The machine's ejector rod pushes this plate, which lifts a retainer plate and pins to free a moulding. Zero is the centre of its top face, where the retainer lies. Sizes in mm.

- Rod: M16 end, from below at the centre; 30 kN either way.
- Fixed spacers stand at x=±81, and the mould is 270 long in y. Thickness: 30 at most.
- Guide bushes: 28 k6, entering 24 from above, at (±57.5, ±65).
- Fixed posts, 40 across, pass through at (-20, ±40).
- M10x30 socket screws (head 16x10) go up into the retainer at (±25, ±106). Heads must stay inside.
- At (±57.5, ±106), springs 16 across and 22 long lift return pin heads to 3 above zero. The 25 mm heads can come down solid here, and 25 mm stops lie beneath.
- 200 a year.

The bushes set the thickness: 25 mm takes their 24 mm seats. It also gives the rod a full-depth M16 thread, where 30 kN over π x 14 x 24.5 mm is 28 MPa in shear if the rod's end fills it. C45 is enough.

At 158 x 270 mm the plate clears the spacers by 2 mm a side. Holes of 44 mm clear the posts by 2 mm all round.

The cushion springs stand in 17 mm pockets, 19 mm deep. That leaves a 6 mm floor, but a pin head that comes down solid lands on the rim, and the stop beneath bears on the same ring once the plate is home. Screw heads are sunk 11 mm, 1 mm below the face.

The plate is milled and bored while held through its screw holes, then ground on both faces and tapped. The bush seats are H7, because they alone guide the plate.

The part in FreeCAD (millimetres):

```python
"""Ejector plate. Here z = 0 is its underside; the top face, the brief's zero, is at z = 25."""

import FreeCAD as App
import Part
from FreeCAD import Vector

BASE = 270
SPACER_W = 54
CLAMP_T = 30
EJECTOR_T = 25
SIDE_GAP = 2
EJECTOR_W = BASE - 2 * (SPACER_W + SIDE_GAP)
EDGE, CORNER, MOUTH = 1, 1.5, 0.5  # chamfers of edges, corners and small holes
ROD_THREAD_D = 16
PIN_PITCH_X = 115
PIN_PITCH_Y = 212
PIN_LIFT = 3
BUTTON_H = 5
CUSHION_SPRING_FITTED = 22
CUSHION_SPRING_SEAT = 17
LEADER_PITCH = 130
BUSH_D = 28
SUPPORT_D = 40
SUPPORT_X = -20
SUPPORT_PITCH = 80
SUPPORT_CLEAR = SUPPORT_D + 2 * SIDE_GAP
SCREW_CLEAR, SCREW_CBORE, SCREW_SUNK = 11, 18, 11
EJECTOR_PITCH = 50
EJECTOR_Z = CLAMP_T + BUTTON_H
RETAINER_Z = EJECTOR_Z + EJECTOR_T
PIN_Z = RETAINER_Z + PIN_LIFT
CUSHION_Z = PIN_Z - CUSHION_SPRING_FITTED
CUSHION_DEPTH = RETAINER_Z - CUSHION_Z

UP = Vector(0, 0, 1)
DOWN = Vector(0, 0, -1)


def four(pitch_x, pitch_y):
    """Corners of a rectangle, anticlockwise from the front right."""
    return [(i * pitch_x / 2, j * pitch_y / 2) for i, j in ((1, -1), (1, 1), (-1, 1), (-1, -1))]


PINS = four(PIN_PITCH_X, PIN_PITCH_Y)
LEADERS = four(PIN_PITCH_X, LEADER_PITCH)
SUPPORTS = [(SUPPORT_X, -SUPPORT_PITCH / 2), (SUPPORT_X, SUPPORT_PITCH / 2)]
EJECTOR_SCREWS = four(EJECTOR_PITCH, PIN_PITCH_Y)


def chamfered_hole(d, start, direction):
    """Cutter through the plate, with a chamfer where it starts."""
    hole = Part.makeCylinder(d / 2, EJECTOR_T, start, direction)
    mouth = Part.makeCone(d / 2 + MOUTH, d / 2, MOUTH, start, direction)
    return hole.fuse(mouth)


def screw_hole(start):
    """Cutter through the plate, counterbored from below."""
    hole = Part.makeCylinder(SCREW_CLEAR / 2, EJECTOR_T, start)
    return hole.fuse(Part.makeCylinder(SCREW_CBORE / 2, SCREW_SUNK, start))


def slab(width, thickness):
    """A plate of the base's length on z = 0, chamfered all round."""
    x, y = width / 2, BASE / 2
    points = [
        Vector(x, -y + CORNER, 0),
        Vector(x, y - CORNER, 0),
        Vector(x - CORNER, y, 0),
        Vector(-x + CORNER, y, 0),
        Vector(-x, y - CORNER, 0),
        Vector(-x, -y + CORNER, 0),
        Vector(-x + CORNER, -y, 0),
        Vector(x - CORNER, -y, 0),
    ]
    outline = Part.Face(Part.makePolygon(points + points[:1]))
    plate = outline.extrude(Vector(0, 0, thickness))
    return plate.makeChamfer(EDGE, [e for e in plate.Edges if e.BoundBox.ZLength < 0.01])


plate = slab(EJECTOR_W, EJECTOR_T)
holes = [screw_hole(Vector(x, y, 0)) for x, y in EJECTOR_SCREWS]
holes.append(chamfered_hole(ROD_THREAD_D, Vector(0, 0, 0), UP))
holes += [chamfered_hole(BUSH_D, Vector(x, y, EJECTOR_T), DOWN) for x, y in LEADERS]
holes += [chamfered_hole(SUPPORT_CLEAR, Vector(x, y, EJECTOR_T), DOWN) for x, y in SUPPORTS]
holes += [
    Part.makeCylinder(CUSHION_SPRING_SEAT / 2, CUSHION_DEPTH, Vector(x, y, EJECTOR_T), DOWN)
    for x, y in PINS
]

result = plate.cut(holes).removeSplitter()
Part.show(result)
```
